A hydraulic oil tank hangs on the side of a small tracked machine. Its top, outer side and floor are one folded sheet, and its back is a flat plate. Both ends are still open.

- Section to close, over the outside: 126 mm from the back plate to the outer side, 167 mm high. The two outer corners have a 4 mm radius.
- The folded sheet is 2 mm steel. The back plate runs 30 mm past it at each end.
- A breather valve lets pressure rise to 0.35 bar.
- The closed tank must hold hot oil without weeping, on a machine that shakes.
- 300 a year.

Each end is a flat plate laid against the edges of the folded sheet and welded round. Its outline follows the sheet's outside exactly, 126 × 167 mm with two 4 mm corners, so the weld runs along one flush edge. The fourth side stays straight and square, and stands on the back plate for a fillet weld.

DC01 of 2 mm matches the sheet beside it, so both edges melt alike. Laser cutting gives a close fit with little gap to fill.

At 0.35 bar a plate held at its edges bears about 0.41 × 0.035 × 124² / 2² = 55 MPa. At 1 mm it would be 220 MPa, where this soft steel may yield and the end would bulge. It needs no pressed bead or flange.

The part in CadQuery (millimetres):

```python
"""Oil tank end, drawn flat. x counts outward from the machine's centre plane, y up from the ground; the straight side at x = 186 stands on the back plate."""

import cadquery as cq

TUB = 180
WALL_T = 4
WALL = TUB + WALL_T
TANK_T = 2
OIL_Z = (395, 562)
OIL_OUT = 312

OIL_SECTION = [(WALL + TANK_T, OIL_Z[1]), (OIL_OUT, OIL_Z[1]), (OIL_OUT, OIL_Z[0]), (WALL + TANK_T, OIL_Z[0])]  # the sheet's outside, from the back plate round to the back plate

result = (
    cq.Workplane("XY")
    .polyline(OIL_SECTION)
    .close()
    .extrude(TANK_T)
    .edges("|Z and >X")
    .fillet(2 * TANK_T)
)
```
